This gear drives the clutch of a toy hammer. It sits between two plastic walls 7.8 mm apart, each 1.5 mm thick, which may be bored to carry it. Measured from the first wall's inner face, a ten-tooth pinion 9.9 mm away drives it at up to 2.85 mm and must be slowed 3:1. It turns a twenty-six-tooth gear 10.4 mm away, which lies from 3.25 to 7.05 mm. All are module 0.5. A large gear sweeps across this axis 0.45 mm behind the first wall, and another wheel's tips pass 2.05 mm from the axis beside that wall. The clutch gear's teeth push with up to 12 N. Greased once; 100,000 a year.

The centre distances settle the teeth: thirty on the driven wheel and sixteen on the pinion. The bearings are the real problem. A fixed pin would have only 1.5 mm of wall to sit in, because a large gear sweeps just behind it. I let the gear turn on journals of its own, moulded with it in acetal.

They are 3 mm across, which leaves 0.55 mm to the wheel tips that pass at 2.05 mm. Each is 1.6 mm long. When the gear lies against a wall, the journal there stands 0.1 mm out of the back, which still leaves 0.35 mm to the large gear. The other journal then has 1.2 mm in its wall. The driving pinion pushes the same way as the clutch gear, with 12 × 16 / 30 = 6.4 N. Even if one journal took the whole 18.4 N over 1.2 mm, that is 18.4 / (3 × 1.2) = 5.1 MPa.

The wheel is 2.4 mm wide, and the pinion runs on to 7.35 mm from the first wall to cover the clutch gear. A 0.3 mm ring then gives a smooth thrust face. A 1.4 mm hole from the pinion's end cores out the middle, which would otherwise be a thick lump that shrinks unevenly.

CAD program (CadQuery, mm):

```python
"""Fast compound gear, about z. Its wheel's outer face is at z = 0, 0.25 mm from the first wall's inner face; the pinion lies toward +z."""

import math
import cadquery as cq

RIB_DRAFT = 0.6
MODULE, SHIFT, PRESSURE_ANGLE, BACKLASH = 0.5, 0.3, 20, 0.06
WHEEL = 30
WHEEL_W = 2.4
THRUST_RING = (3.8, 0.3)
LAST_TEETH = {"hammer": (16, 26), "flipper": (10, 32)}
LAST_FORM = {"hammer": (SHIFT, PRESSURE_ANGLE), "flipper": (0.2, 25)}     # profile shift and pressure angle; this gear uses the hammer's
LAST_W = 7.4
JOURNAL_D, JOURNAL_L = 3, 1.6     # the last compound gear runs on journals of its own


def tan(degrees):
    return math.tan(math.radians(degrees))


def gear_outline(teeth, shift=0.0, phase=0.0, pressure_angle=PRESSURE_ANGLE):
    """Involute teeth with fully rounded roots; the first stands at the phase angle. A shifted pinion is topped."""
    pitch, angle = MODULE * teeth / 2, math.radians(pressure_angle)
    base, tip = pitch * math.cos(angle), pitch + MODULE * (shift + (0.8 if shift > 0 else 1))
    root, heel = pitch + MODULE * (shift - 1.4), pitch + MODULE * (shift - 1.1)
    thick = MODULE * (math.pi / 2 + 2 * shift * math.tan(angle)) - BACKLASH
    foot = max(base, heel)
    middle = (foot + tip) / 2

    def flank(r, tooth, side):
        roll = math.acos(min(base / r, 1))
        half = thick / (2 * pitch) + math.tan(angle) - angle - math.tan(roll) + roll
        turn = math.radians(phase + 360 * tooth / teeth) + side * half
        return r * math.cos(turn), r * math.sin(turn)

    outline = cq.Workplane("XY").moveTo(*flank(heel, 0, -1))
    for k in range(teeth):
        if foot > heel:
            outline = outline.lineTo(*flank(foot, k, -1))
        outline = (
            outline
            .threePointArc(flank(middle, k, -1), flank(tip, k, -1))
            .lineTo(*flank(tip, k, 1))
            .threePointArc(flank(middle, k, 1), flank(foot, k, 1))
        )
        if foot > heel:
            outline = outline.lineTo(*flank(heel, k, 1))
        outline = outline.threePointArc(flank(root, k + 0.5, 0), flank(heel, k + 1, -1))
    return outline.close()


def compound_blank(pinion, width):
    """A wheel and a pinion, which ends in a thrust ring."""
    ring_d, ring_t = THRUST_RING
    wheel = gear_outline(WHEEL, shift=-SHIFT, phase=180 / WHEEL).extrude(WHEEL_W)
    teeth = pinion.extrude(width - ring_t - WHEEL_W).translate((0, 0, WHEEL_W))
    ring = cq.Workplane("XY", origin=(0, 0, width - ring_t)).circle((ring_d - 0.05) / 2).extrude(ring_t)
    return wheel.union(teeth).union(ring)


kind = "hammer"
shift, pressure_angle = LAST_FORM[kind]

end = LAST_W + JOURNAL_L
pinion = gear_outline(LAST_TEETH[kind][0], shift=shift, pressure_angle=pressure_angle)
journal = cq.Workplane("XY").circle(JOURNAL_D / 2).extrude(JOURNAL_L)
depth = end - 1
core = cq.Solid.makeCone(
    1.4 / 2, 1.4 / 2 - depth * tan(RIB_DRAFT), depth, cq.Vector(0, 0, end), cq.Vector(0, 0, -1)
)

result = (
    compound_blank(pinion, LAST_W)
    .union(journal.translate((0, 0, -JOURNAL_L)))
    .union(journal.translate((0, 0, LAST_W)))
    .cut(cq.Workplane(obj=core))       # cored out
)
```
